Where a drone's front arm leaves the body there is a raw-looking slot. Frame it with a copper-coloured accent that survives daily folding.

Take y rearward and z up, on the body's side. The frame's flat cheek ends at y = -59.7, and the arm swings behind that edge. Open and pressed against its stop, the arm's front flank comes as far as y = -59.4 at z = 58.8, just outside the cheek's plane; higher up it lies further back. The cheek's lower edge is at z = 58.2 at y = -61.7 and at 57.7 where it ends. Above the slot the top shell's edge runs from z = 75.5 at y = -60 to 74.8 at y = -37.5. The open arm's upper face reaches z = 71.4. Between them a hinge socket shows, from y = -51.7 to -40.3, with its face 0.3 mm behind the cheek's plane.

The arm must never touch the piece. Nothing may stand more than 1 mm off the cheek. The body's two sides are mirror images; 100,000 pieces a year cover both.

A flat blank is enough, because cheek and socket lie almost in one plane. I blank it from 0.6 mm aluminium 5052 strip and anodise it copper, a colour that does not chip as paint would. Being flat, it can be turned over for the other side, so one die serves both. The burr then faces outward on one side, so the blanks are tumbled smooth before they are anodised.

The outline is an angle. One leg, 1.9 mm wide, is glued to the end of the cheek. The other runs back 22 mm above the slot and hides the socket. Its lower edge at z = 71.9 clears the arm by 0.5 mm; its upper edge follows the top shell.

The outer corners have R0.4 and the inner one R0.5. The weak point is the long leg: it is only about 3 mm high and is held at its front end.

The short leg's rear edge lies at y = -59.8. This leaves the open arm about 0.4 mm, and 0.1 mm of the cheek's end stays bare at the foot. A leg that covers the cheek's edge by 0.2 mm leaves the arm less than 0.1 mm there, so a plate glued 0.1 mm too far back is struck each time the arm opens.

CAD program (CadQuery, mm):

```python
"""Hinge plate."""

import cadquery as cq

HEAD_END = -59.7
HINGE_PLATE_T = 0.6


def hinge_plate_plan():
    """Frames the front arm's root; (y, z) on the body's side."""
    front, rear, sill = HEAD_END - 2, HEAD_END - 0.1, 71.9  # the rear edge leaves the open arm 0.4
    return [(front, 58.8), (rear, 58.3), (rear, sill), (-37.5, sill), (-37.5, 74.8), (front, 75.4)]


plan = hinge_plate_plan()
inner_corner = cq.selectors.NearestToPointSelector((*plan[2], HINGE_PLATE_T / 2))
outer_corners = cq.selectors.StringSyntaxSelector("|Z") - inner_corner

plate = (
    cq.Workplane("XY")
    .polyline(plan)
    .close()
    .extrude(HINGE_PLATE_T)
    .edges(outer_corners)
    .fillet(0.4)
    .edges(inner_corner)
    .fillet(0.5)
)

result = plate
```
